- Leads dust from a docked floor robot up to a bag, under 20 kPa of suction.
- Datum: floor z 0, on the axis of the upright run; the robot lies toward -y.
- Robot's outlet: door 29 x 21 mm, centred at z 65, in a round wall of radius 164.7 whose nearest point is 31.3 mm from the axis. The door swings outward. A foam ring 6 mm thick, glued to this part, seals against the wall and should be squeezed by about a third.
- Foot: stands on a floor at z 34.4; one 2.9 mm screw comes up on the axis.
- Bay wall: stands between riser and robot, 18.7 to 21.1 mm from the axis. The snout passes through its window, which is 28.6 mm high, centred at z 65, and leaves 19 mm free to each side of the snout's middle.
- Top: the bag well's floor has its underside at z 238 and a 26.4 mm hole. A foam ring, 44 outside, 30 inside and 3 thick, is to be squeezed to 2 mm. Two 2.9 mm screws come down at x ±26.
- Dry dust, hair and grit; 30,000 a year.

Joints inside a suction line leak and catch hair, so snout and riser are one ABS moulding. The halves part along the snout; a long slide from above forms the bore, and one from below the foot's screw hole.

The snout's mouth is 32 x 24 mm, 1.5 mm clear of the door on every side. Its end is an arc of radius 168.4 mm about the robot's centre, 27.6 mm from the axis at the middle. That leaves 3.7 mm for the 6 mm foam all round, a squeeze of 2.3 mm or 38%, a little over the third asked for. With a flat end the round wall would fall away toward the sides, and the squeeze would drop there to between a quarter and a fifth; the arc brings the sides 0.8 to 1 mm further out.

The bore tapers from 28.2 mm at the top to 24.7 at the foot, for the slide's draft, with about 1.9 mm of wall. A 42 mm flange at z 236 carries the upper foam. The two screw bosses beside it rise to z 238 and meet the well's floor, so tightening the screws cannot crush the foam below 2 mm. A cross bar ties them to the riser.

The part in CadQuery (millimetres):

```python
"""Dust chute. Upright on z, its snout toward -y. Two screws draw the well's floor onto its gasket."""

import cadquery as cq

DRAFT = 0.55  # degrees, on faces deeper than 3 unless a call gives its own
WALL = 2.0
BOSS_D = 6.2
PILOT_D = 2.3
FLAP_Z = 46
DOOR_W, DOOR_H = 29, 21  # the part of the flap that swings out
LINER_Z = 32
DOCKED_Z = 19
CHUTE_R, CHUTE_D, SNOUT_R, SNOUT_W, SNOUT_H = 196, 32, 168.4, DOOR_W + 3, DOOR_H + 3
DUST_WELL_Z = 238
CHUTE_EARS = 26

foot, top, mouth = LINER_Z + 2.4, DUST_WELL_Z - WALL, FLAP_Z + DOCKED_Z
reach = CHUTE_R - SNOUT_R + 2

chute = (
    cq.Workplane("XZ")
    .polyline([(0, foot), (14.3, foot), (CHUTE_D / 2, top - 3), (21, top - 2), (21, top), (0, top)])
    .close()
    .revolve(360, (0, 0, 0), (0, 1, 0))
)

# screw ears
ears = cq.Workplane("XY").box(2 * CHUTE_EARS, 2, 7).translate((0, 0, top - 4))
ear_bosses = (
    cq.Workplane("XY", origin=(0, 0, top - 8))
    .pushPoints([(CHUTE_EARS, 0), (-CHUTE_EARS, 0)])
    .circle(BOSS_D / 2)
    .extrude(DUST_WELL_Z - top + 8)
)
ear_pilots = (
    cq.Workplane("YX", origin=(0, 0, DUST_WELL_Z))
    .pushPoints([(0, CHUTE_EARS), (0, -CHUTE_EARS)])
    .circle(PILOT_D / 2)
    .extrude(DUST_WELL_Z - top + 6.4, taper=DRAFT)
)
chute = chute.union(ears).union(ear_bosses).cut(ear_pilots)

# snout and bore
snout = (
    cq.Workplane("XZ", origin=(0, 0, mouth))
    .placeSketch(cq.Sketch().rect(SNOUT_W + 4.4, SNOUT_H + 4.4).vertices().fillet(3))
    .extrude(reach, taper=DRAFT)
)
bore = (
    cq.Workplane("YX", origin=(0, 0, top))
    .circle((CHUTE_D - 3.8) / 2)
    .extrude(top - foot - WALL, taper=0.5)
)
snout_bore = (
    cq.Workplane("ZX", origin=(0, -reach, mouth))
    .placeSketch(cq.Sketch().rect(SNOUT_H, SNOUT_W).vertices().fillet(1.2))
    .extrude(reach - 2, taper=DRAFT)
)
# the mouth's end follows the robot's round wall
robot = cq.Workplane("XY", origin=(0, -CHUTE_R, mouth - 20)).circle(SNOUT_R).extrude(40)
chute = chute.union(snout).cut(bore).cut(snout_bore).cut(robot)

# screw boss in the foot
foot_boss = (
    cq.Workplane("XY", origin=(0, 0, foot + WALL))
    .circle(BOSS_D / 2)
    .extrude(9.4 - WALL, taper=DRAFT)
)
foot_pilot = cq.Workplane("XY", origin=(0, 0, foot)).circle(PILOT_D / 2).extrude(7.8, taper=DRAFT)
chute = chute.union(foot_boss).cut(foot_pilot)

result = chute
```
